A checkweigher's carrier slides up a column to match the packing line. One guide bar on each side leads it and takes its bolts. In mm, forward from the column's front wall and down from the carrier's top:

- The carrier's 304 side sheet is 200 high and ends 1 from the wall.
- Side sheet and column plate stand 9.5 apart; a 1.5 shim shares that gap, and is drawn out before the carrier is moved.
- A keep strip on the column plate begins 16.65 forward and reaches within 3.1 of the side sheet.
- M6 × 12 bolts pass the 3 mm plate and the shim, 10 forward, 15 and 165 down.
- At the lowest setting the bar lands on the column's base, 200 down.
- With the bolts out, a lift screw holds the carrier: about 680 N, acting 280 in front of the screw.
- 600 a year; greased, and hosed daily.

A plain rectangle does all of this except leave room for its weld, so I bevel its four long edges by 2 mm. I saw it from 304 flat bar of 15.9 × 7.9 mm, tap two M6 holes and weld it to the side sheet.

On square edges, the weld would jam the carrier. With the shim out, the side sheet can come within 3.1 − 1.5 = 1.6 mm of the keep strip, too close for an ordinary 3 mm fillet, and toward the wall the bar stands only 0.8 mm past the sheet. So the weld lies in the bevels of the two edges on the sheet, and is kept inside the bar's outline. On the strip's side it stops short of the bolt holes, whose threads lie 1.1 mm from the bevel. The two outer edges are bevelled alike because the holes lie off the bar's middle both ways: with bevels on one face only, a bar would fit just one side of the carrier.

The 15.9 mm width runs in the 16.65 mm channel between wall and keep strip. That leaves 0.8 mm of play in all, so the carrier slides but can barely tip. With the bolts out, its weight presses the bar's top against the strip and its foot against the wall. Each bar then sees about 340 × 280/200 = 476 N at either end. The bevels leave 7.9 − 2 × 2 = 3.9 mm of its narrow sides flat. The strip covers nearly 3 mm of that, and still over 1 mm with the shims out and the carrier pushed right across.

Thickness and shim together fill the 9.5 mm gap. After 3 mm of plate and 1.5 mm of shim, a 12 mm bolt has 7.4 mm left in the thread, and its tip stops 0.5 mm short of the side sheet.

The bar is 200 mm long, so its foot is also the carrier's lower end stop.

The model, in FreeCAD:

```python
"""Slider. Welded to the carrier's side sheet: runs greased behind a keep strip, takes the carrier's bolts, and lands on the base at the lowest setting.

The column's front wall is x = 300, and forward is -x; the carrier's top is z = 0, and y = 0 is the middle of the bar's thickness.
"""

import FreeCAD as App
import Part
from FreeCAD import Vector

Y = Vector(0, 1, 0)
BASE_Z = 125
FRONT_X = 300
HEEL_H = 250
HOLE_PITCH = 25
ROW_X = 290
CARRIER_Z = 700  # the belts lie at 900; the row of holes and the feet set them from 750 to 1150
CARRIER_DOWN = 5 * HOLE_PITCH
SLIDER_W, SLIDER_T, SLIDER_X = 15.875, 7.938, FRONT_X - 0.2
WELD_BEVEL = 2  # takes the weld inside the bar's outline; on all four long edges, so that one bar serves either side
SLIDER_HEEL = BASE_Z + HEEL_H + CARRIER_DOWN - CARRIER_Z
CARRIER_BOLTS = (-15, -15 - 6 * HOLE_PITCH)


def block(xs, ys, zs):
    """A box between two values on each axis."""
    size = [abs(b - a) for a, b in (xs, ys, zs)]
    return Part.makeBox(*size, Vector(min(xs), min(ys), min(zs)))


def drill(shape, points, face_way, diameter, depth):
    """Holes into the face that looks along face_way."""
    return shape.cut([Part.makeCylinder(diameter / 2, depth, point, -face_way) for point in points])


slider = block((SLIDER_X - SLIDER_W, SLIDER_X), (-SLIDER_T / 2, SLIDER_T / 2), (SLIDER_HEEL, 0))
slider = slider.makeChamfer(WELD_BEVEL, [edge for edge in slider.Edges if edge.BoundBox.ZLength > 1])
slider = drill(slider, [Vector(ROW_X, SLIDER_T / 2, z) for z in CARRIER_BOLTS], Y, 6, SLIDER_T)

result = slider
Part.show(result)
```
